Inside the hollow roof of a robot's stainless arch lie the screw, cable gland and plugs of a laser level. They are reached from below through an opening that needs a cover. The datum is the middle of the opening, with x across the robot.

- Opening: 80 mm across by 116 mm along, in 1 mm stainless sheet that is 136 mm deep from front to rear.
- Two M4 threads are ready in that sheet, at x ±50, 38 mm ahead of the middle.
- A spanner hole for a signal lamp begins at x 99 and must stay open.
- The robot's lid lies 72 mm below and the arch's legs close both sides, so tools come in from the front or rear.
- The cover bears no load but its own weight, with jolts of 2 g.
- It must match the bare metal round it.
- Quantity: 30 a year.

With no load to bear, a flat plate will do. I laser-cut it from 1 mm stainless 304, the same as the sheet round it, then tumble and passivate it. It has no bends and no paint.

The plate is 120 x 132 mm. At the sides it laps the opening by 20 mm, which puts the screws 10 mm outside the opening and 10 mm from the plate's edge. At front and rear the lap is 8 mm, and the plate still ends 2 mm inside the 136 mm deep sheet. Its side edge at 60 mm leaves the lamp's spanner hole free.

Two 4.5 mm holes take the M4 screws, so a short key from the front opens it. The corners are rounded to 6 mm, since hands reach past them.

The part in OpenSCAD (millimetres):

```openscad
// Arch hatch. The origin lies on the floor, 557 mm below the middle of the opening; the robot's nose points to -y.

$fn = 96;

SIDES = [-1, 1];  // right, left
CLEAR_M4 = 4.5;
ARCH_T = 1;
ARCH_UNDER = 557;
ARCH_HATCH = [120, 132];
ARCH_HATCH_SCREWS = 100;
HATCH_SCREW_Y = -38;
CORNER_R = 6;
eps = 0.01;

module rounded_rectangle(size, r) {
    offset(r = r)
        square([size[0] - 2 * r, size[1] - 2 * r], center = true);
}

translate([0, 0, ARCH_UNDER - ARCH_T])
    difference() {
        linear_extrude(height = ARCH_T)
            rounded_rectangle(ARCH_HATCH, CORNER_R);
        for (k = SIDES)
            translate([k * ARCH_HATCH_SCREWS / 2, HATCH_SCREW_Y, -eps])
                cylinder(d = CLEAR_M4, h = ARCH_T + 2 * eps);
    }
```
